Beneath the foot end of a floating patient table, power supply, lift amplifier, battery and control board hang up to 110 mm below a steel deck and need a cover that lets out the heat of a 60 W braking resistor. From the table column's axis and the deck's underside, the units lie between 680 and 895 mm out and up to 210 mm off the mid-line; four M5 post ends wait 120 mm down, at 630 and 855 mm out and 190 mm to each side, and a second box hangs from the same posts below. Cables rise from that box 740 mm out on the mid-line, thin leads arrive from the column's side 60 mm down, four of 4 mm together 100 mm off the mid-line and one of 6 mm at 140 mm, all to the right as seen from the column, a hose guard ends at 510 mm, the deck measures 955 mm out and 272 mm to each side, and 300 covers are needed a year.

This is a shallow, open tray of more than half a metre, so vacuum forming suits it: ABS with a 3 mm wall, 1.5° of draft and a 10 mm edge, routed and drilled afterwards. Plain ABS goes on burning once lit, so round mains units and a battery the sheet is a flame-retardant grade, UL 94 V-0 at 1.5 mm, since forming thins the corners.

It spans 520 to 905 mm from the column's axis and 270 mm to each side. That starts 10 mm clear of the hose guard and leaves space round the units for plugs and cable bends.

The depth is 122 mm. Its floor lies on the posts' ends, 10 mm below the deepest unit, and its rim stops 1 mm short of the deck, so the posts set the height and the rim never bears.

Most of the heat leaves through the steel deck and the walls: 0.43 m² at about 4 W/m²K pass 52 W at 30 K above the room. Six slots of 117 x 6 mm pass the rest. Air comes in by three that lie 63 to 93 mm below the deck and leaves by three at 15 to 45 mm, where it is warmest. At 30 K the 48 mm between the two sets draw about 0.27 litres a second, which carry 9 W; 8 W are left. All six are in the wall away from the column, beside the battery and opposite the lift amplifier, under 50 mm of deck. Over the short sides the deck overhangs the rim by only 2 mm, and splashes could creep down the wall into slots there.

A 60 mm hole in the floor passes the main cables, and two 14 mm holes in the wall facing the column the thin leads.

CAD program (CadQuery, mm):

```python
"""Upper box, drawn upside down: x runs out from the column's axis, the rim lies at z = 0, 1 mm below the deck, and z counts downward from there. Seen from the column, +y is to the right."""

from math import radians, tan
import cadquery as cq

WALL = 3  # ABS, UL 94 V-0
DRAFT = 1.5
SLOPE = tan(radians(DRAFT))
SCREW_CLEARANCE = 5.5  # M5, ISO 273
LEAD_HOLE = 14
C_PORT = 60
X0, X1 = 520, 905
WIDTH = 540
CORNER = 20
EDGE = 10
UPPER_BOX_POST = 120
DEPTH = UPPER_BOX_POST + WALL - 1
BOX_VENTS = [(-150.5, z) for z in (17, 29, 41, 65, 77, 89)]  # y and z, in the wall that the deck overhangs by 50; warm air leaves by the first three
BOX_PORT_X = 740
INLETS_Y = (140, 100)
INLET_DEPTH = 60
BOX_SPOTS = [(x, y) for x in (630, 855) for y in (-190, 190)]


def pan_body(inset):
    """A drafted body with its top edge rounded. With an inset it is the room inside."""
    outline = (
        cq.Sketch()
        .rect(X1 - X0 - 2 * inset, WIDTH - 2 * inset)
        .vertices()
        .fillet(CORNER - inset)
    )
    return (
        cq.Workplane("XY", origin=((X0 + X1) / 2, 0, 0))
        .placeSketch(outline)
        .extrude(DEPTH - inset, taper=DRAFT)
        .faces(">Z")
        .edges()
        .fillet(EDGE - inset)
    )


box = pan_body(0).cut(pan_body(WALL))

top = cq.Workplane("XY", origin=(0, 0, DEPTH + 1))
box = box.cut(top.pushPoints(BOX_SPOTS).circle(SCREW_CLEARANCE / 2).extrude(-WALL - 2))

for y in INLETS_Y:
    wall = cq.Plane(
        origin=(X0 + INLET_DEPTH * SLOPE, y, INLET_DEPTH),
        xDir=(0, -1, 0),
        normal=(-1, 0, SLOPE),
    )
    box = box.cut(cq.Workplane(wall).workplane(offset=1).circle(LEAD_HOLE / 2).extrude(-6))

vents = cq.Sketch().push(BOX_VENTS).rect(117, 6).reset().vertices().fillet(2.5)
box = box.cut(
    cq.Workplane("YZ", origin=(X1, 0, 0)).placeSketch(vents).extrude(10, both=True)
)

box = box.cut(top.center(BOX_PORT_X, 0).circle(C_PORT / 2).extrude(-6))

result = box
```
